A robot's tilt bearing, 120 mm outside, has to be clamped by its outer ring against tilting moments of up to 320 N m and 1.9 kN of axial push, gear load included, and the same piece must hold a 90 x 105 x 6 mm lip seal that keeps grease in and weld dust out. With zero at the bearing's face, the housing's recess is 142 mm H7 across, with its floor 0.2 mm below zero, its mouth at 7 mm and twelve M4 threads on a 131 mm circle; the bearing's turning ring reaches 99.2 mm in diameter, an O-ring lies round the bearing's rim, and the tilting body sweeps past at 9 mm. Yearly need: 1,000.

The recess leaves 7 mm of depth for both clamping and sealing, so the ring is 7 mm thick and flush with the mouth. The tilting body passes 2 mm above, so no screw head may stand proud. The twelve M4 heads are sunk 4 mm, which leaves 3 mm under them. Steel keeps that thin web stiff, and S235 is strong enough: the most loaded screw sees 4 x 320/(12 x 0.131) + 1,900/12 = 970 N.

The face bears on the bearing from 102 to 120 mm, clear of the turning ring, and covers the O-ring. As the bearing stands 0.2 mm proud, the screws close on it and not on the recess's floor.

The ring is turned from hollow bar. Its 141.92 mm rim and the 105 mm seal seat are cut in one chucking, so the seal runs centred. A 1 mm lip behind stops the seal.

The part in CadQuery (millimetres):

```python
"""J5 retainer. The brief's zero, the bearing's face, is at z = 61, and the recess's mouth is at z = 54: outward is -Z."""

import cadquery as cq

LEAD = 0.5
CLEARANCE = {3: 3.4, 4: 4.5, 5: 5.5, 6: 6.6, 8: 9, 10: 11, 12: 13.5, 16: 18}
COUNTERBORE = {3: 6.5, 4: 8, 5: 10, 6: 11, 8: 15, 10: 18, 12: 20, 16: 34}
SLIP = 0.04
WRIST_FACE = 54
J5_BEARING = 61
J5_RETAINER_D = 142
J5_SEAL_D, J5_SEAL_W = 105, 6

ring = (
    cq.Workplane("XY", origin=(0, 0, WRIST_FACE))
    .circle(J5_RETAINER_D / 2 - SLIP)
    .circle(102 / 2)
    .extrude(J5_BEARING - WRIST_FACE)
    .faces("<Z").workplane(origin=(0, 0, WRIST_FACE))
    .hole(J5_SEAL_D, J5_SEAL_W)
)
ring = ring.faces("<Z").edges().chamfer(LEAD)
ring = ring.faces(">Z").edges(cq.selectors.RadiusNthSelector(-1)).chamfer(LEAD)

result = (
    ring.faces("<Z").workplane(origin=(0, 0, WRIST_FACE))
    .polarArray(131 / 2, 15, 360, 12)
    .cboreHole(CLEARANCE[4], COUNTERBORE[4], 4)
)
```
